Hot refrigerant passes to and fro through a condenser in U-shaped tubes, joined at their open ends by short return bends.

Datum: the outer face of the end plate at the closed end.
- The tubes' centres are 25 mm apart.
- Two end plates, 1.5 mm thick, have 8 mm holes. The second plate's outer face is 311.5 mm from the datum. A stack of aluminium fins with 8 mm collars lies between.
- The tubes are pushed in from the closed end and then expanded to grip fins and plates.
- At the open end, return bends of 7 mm tube go 6 mm inside and are brazed with 0.1 mm of play. The flame must stay off the plate.
- R-410A, with a cut-out at 42 bar.
- 18 to a condenser, 7,200 a year.

Copper conducts heat well, brazes easily and is soft enough to be expanded into the fins. The tube is 7.8 mm with a 0.5 mm wall, which slides into the 8 mm holes in plates and collars with 0.2 mm of play. A tube of 8 mm couldn't be pushed in, and would have no room left to be expanded.

A 7.1 mm mandrel, pushed in from the open ends as far as the bend, then thins the wall to about 0.49 mm and would bring the outside to 8.08 mm, so the tube grips. Its bore is then just the socket that the 7 mm return bends need, so the ends need no separate socket. A jig holds plates and bends in place meanwhile. As the tube widens by 4%, its legs shorten by about half as much, or 7 mm, which would bring the brazed joints back into the plate if the legs were made to their final length. So they are made 15 mm longer, and are trimmed to 8.5 mm outside the second plate once they are expanded.

Each tube is bent once on a mandrel, to a centre radius of 12.5 mm. That is only about 1.6 times its diameter, so the outer wall thins to roughly 0.5 x 12.5 / 16.4 = 0.38 mm. At 42 bar the stress there is about 4.2 x 6.8 / (2 x 0.38) = 38 MPa, about a sixth of soft copper's tensile strength.

The legs are made 338 mm long, and are 323 mm once they are trimmed. The bend starts 3 mm outside the first plate, so only straight tube passes through the hole. The open ends stand 8.5 mm out of the second plate. With 6 mm of socket, that keeps the joint 2.5 mm clear of it.

The part in CadQuery (millimetres):

```python
"""Hairpin, before it is expanded and trimmed. The origin is midway between the open ends, and z runs toward the bend; the brief's datum is at z = 335."""

import cadquery as cq

TUBE_D = 7.8  # slides into the 8 mm holes; a 7.1 mm mandrel then expands it
TUBE_WALL = 0.5
TUBE_PITCH = 25
CHEEK_Y = (-180, 130)
TUBE_END_Y = CHEEK_Y[1] + 10
LEG_SPARE = 15  # about 7 is lost as the tube is expanded, and the rest is trimmed off
HAIRPIN_LEG = TUBE_END_Y - CHEEK_Y[0] + 3 + LEG_SPARE


def u_tube(length, d, wall):
    """U-shaped tube with two straight legs of the given length."""
    r = TUBE_PITCH / 2
    path = (
        cq.Workplane("XZ")
        .moveTo(-r, 0)
        .lineTo(-r, length)
        .threePointArc((0, length + r), (r, length))
        .lineTo(r, 0)
    )
    return (
        cq.Workplane("XY", origin=(-r, 0, 0))
        .circle(d / 2)
        .circle(d / 2 - wall)
        .sweep(path)
    )


result = u_tube(HAIRPIN_LEG, TUBE_D, TUBE_WALL)
```
